The base plate carries the foot of a ball screw in a prosthetic knee. Datum: the screw's axis; x across, y to the rear.

- A thrust bearing, 24 mm outside and 15 mm high, is centred partly in this plate and partly in a block on top of it. The block is 28 × 50 mm, with M3 threads at x, y = ±11 mm; a retainer below uses the same screws.
- On a stair the screw pushes down with 6.4 kN, which the block passes to this plate.
- Two side frames stand on it, with M5 threads at x = ±29, y = −14.5 and 19.5 mm.
- The lower base under it has an outline of 68 mm by y = −32 to 24, front corners cut by 13 mm.
- A motor plate hangs below by M4 screws at x = ±16.5, y = 19.5 mm and must shift 1.5 mm fore and aft to tension a belt.
- Worn outdoors. Need: 100 a year.

The plate bridges the gap between the block in the middle and the frames at the sides. With half the thrust on each side, the moment at the block's edge is 3.2 kN × (29 − 14) mm = 48 N·m. Across 56 mm of width, 6 mm of thickness makes 143 MPa. The plate carries the same moment on under the block, where the 24 mm bore leaves only 32 mm of width, and there it makes 250 MPa. 7075-T6 yields at about 500 MPa, so it bears that about twice over, with mass still low.

Of the bearing's 15 mm, 6 then lie in this plate and 9 are left for the block. One bore of 24 mm centres the outer ring, and through it the block, so no dowels are needed. A chamfer leads the bearing in.

The M3 and M5 holes are plain clearance holes, because all the threads are in the neighbours. The two M4 holes are slots with 1.5 mm of travel along y.

The outline follows the lower base, so the joint is flush all round. Everything is flat, and the plate is milled from both sides, with the 24 mm hole bored to size.

CAD program (CadQuery, mm):

```python
"""Base plate."""

import cadquery as cq

BASE_T = 6
BASE_FRONT = -32
BLOCK_PITCH = 22
THRUST_BEARING = (6, 24, 15)  # ZKLN0624, two rows at 60 degrees; its outer ring centres the bearing block on the base plate
MOTOR_SLOT = (16.5, 19.5)
MOTOR_SHIFT = 1.5
FRAME_IN = 24
FRAME_OUT = 34
FRAME_FRONT = -19
FRAME_REAR = 24
RAIL_W = 9
LEAD_IN = 0.3
CLEAR = {3: 3.4, 4: 4.5, 5: 5.5, 6: 6.6}
SIDES = (1, -1)


RAIL_X = (FRAME_IN + FRAME_OUT) / 2
RAIL_Y = [FRAME_FRONT + RAIL_W / 2, FRAME_REAR - RAIL_W / 2]
FEET = [(side * RAIL_X, y) for side in SIDES for y in RAIL_Y]
MOTOR_SLOTS = [(side * MOTOR_SLOT[0], MOTOR_SLOT[1]) for side in SIDES]


def base_outline(half=FRAME_OUT, front=BASE_FRONT, corner=FRAME_FRONT - BASE_FRONT):
    right = [(half - corner, front), (half, front + corner), (half, FRAME_REAR)]
    return right + [(-x, y) for x, y in right[::-1]]


_, bearing_d, _ = THRUST_BEARING
plate = (
    cq.Workplane("XY")
    .polyline(base_outline())
    .close()
    .extrude(BASE_T)
    .faces(">Z")
    .workplane(origin=(0, 0, 0))
    .hole(bearing_d)
    .faces(">Z")
    .edges("%CIRCLE")
    .chamfer(LEAD_IN)
)
plate = (
    plate.faces(">Z")
    .workplane(origin=(0, 0, 0))
    .pushPoints(MOTOR_SLOTS)  # slots to tension the belt
    .slot2D(MOTOR_SHIFT + CLEAR[4], CLEAR[4], 90)
    .cutThruAll()
)
plate = (
    plate.faces(">Z")
    .workplane(origin=(0, 0, 0))
    .rarray(BLOCK_PITCH, BLOCK_PITCH, 2, 2)
    .hole(CLEAR[3])
)
plate = (
    plate.faces(">Z")
    .workplane(origin=(0, 0, 0))
    .pushPoints(FEET)
    .hole(CLEAR[5])
)

result = plate
```
